Design the top cover of an equipment cabinet whose frame is 600 wide and 1,200 deep. Nobody stands on it, but all cables leave through it.

From the centre of the frame's top:
- Side beams give a flat seat from 265 out to 300 on both sides. Each holds three M6 nuts at 280, at the middle and 520 to front and rear.
- A cross brace has its rear face 235 in front of the centre.
- Flat cable bundles up to 55 wide and 350 long rise on each side, just inside the beams and behind the brace.
- Thick supply cords rise further back, where each side beam is cut away out to 285, between 400 and 480 behind the centre.

The cover must not stand out past the frame. It has to be earthed through its fixings. Black, indoors, 300 a year.

The frame already offers a seat along both sides and at the brace, so the cover can be a flat sheet. I use DC01 steel, 1.52 mm thick, laser-cut and powder-coated, with no folds. It weighs 7.7 kg.

At 592 × 1,192 mm it stays 4 mm inside the frame on every edge. The two long openings are 62 × 395 mm. They lie from 200 to 262 mm off the centreline, so they clear the beams by 3 mm, and end 5 mm behind the brace. The two rear openings, 60 × 80 mm, match the cut-outs in the beams. All corners have a 3 mm radius. Cables, supply cords included, would chafe on square edges, so those of the four openings are rounded by 0.5 mm on both faces before the sheet is coated; slip-on edging has no room beside the beams. The beams' cut-outs end flush with the rear openings, and the cords lean on them too. I ask the beams' designer to round the cut-outs' edges by the same 0.5 mm on both faces before the frame is coated.

Six holes of 7.5 mm leave the M6 screws room for the welded frame's errors. Toothed washers under their heads cut through the powder and earth the sheet.

CAD program (FreeCAD, mm):

```python
"""Roof."""

import FreeCAD as App
import Part
from FreeCAD import Vector

LINER_T = 1.52
WIDTH = 600
DEPTH = 1200
ROOF_SLOT_X, ROOF_SLOT_Y, ENTRY_X, ENTRY_Y = (200, 262), (435, 830), (225, 285), (120, 200)
ROOF_SCREW_Y = (-520, 0, 520)
ROOF_SCREW_IN = 20
M6_CLEAR = 7
EDGE_R = 0.5  # on both faces of the openings, so that cables don't chafe
SIDE_X = WIDTH / 2
ROOF_SCREWS = [(side * (SIDE_X - ROOF_SCREW_IN), y) for side in (1, -1) for y in ROOF_SCREW_Y]


def rounded_plate(x, y, width, depth):
    plate = Part.makeBox(width, depth, LINER_T, Vector(x - width / 2, y - depth / 2, 0))
    corners = [edge for edge in plate.Edges if edge.BoundBox.ZLength > LINER_T / 2]
    return plate.makeFillet(3, corners)


roof = rounded_plate(0, 0, WIDTH - 8, DEPTH - 8)

for xs, ys in ((ROOF_SLOT_X, ROOF_SLOT_Y), (ENTRY_X, ENTRY_Y)):
    for side in (-1, 1):
        opening = rounded_plate(side * sum(xs) / 2, (sum(ys) - DEPTH) / 2, xs[1] - xs[0], ys[1] - ys[0])
        roof = roof.cut(opening)

# The screw holes are still to come, so the inner wires are the openings' edges
flat_faces = [face for face in roof.Faces if face.BoundBox.ZLength < LINER_T / 2]
opening_edges = [
    edge
    for face in flat_faces
    for wire in face.Wires
    if not wire.isSame(face.OuterWire)
    for edge in wire.Edges
]
roof = roof.makeFillet(EDGE_R, opening_edges)

screw_holes = [Part.makeCylinder((M6_CLEAR + 0.5) / 2, LINER_T + 2, Vector(x, y, -1)) for x, y in ROOF_SCREWS]
result = roof.cut(Part.makeCompound(screw_holes))
Part.show(result)
```
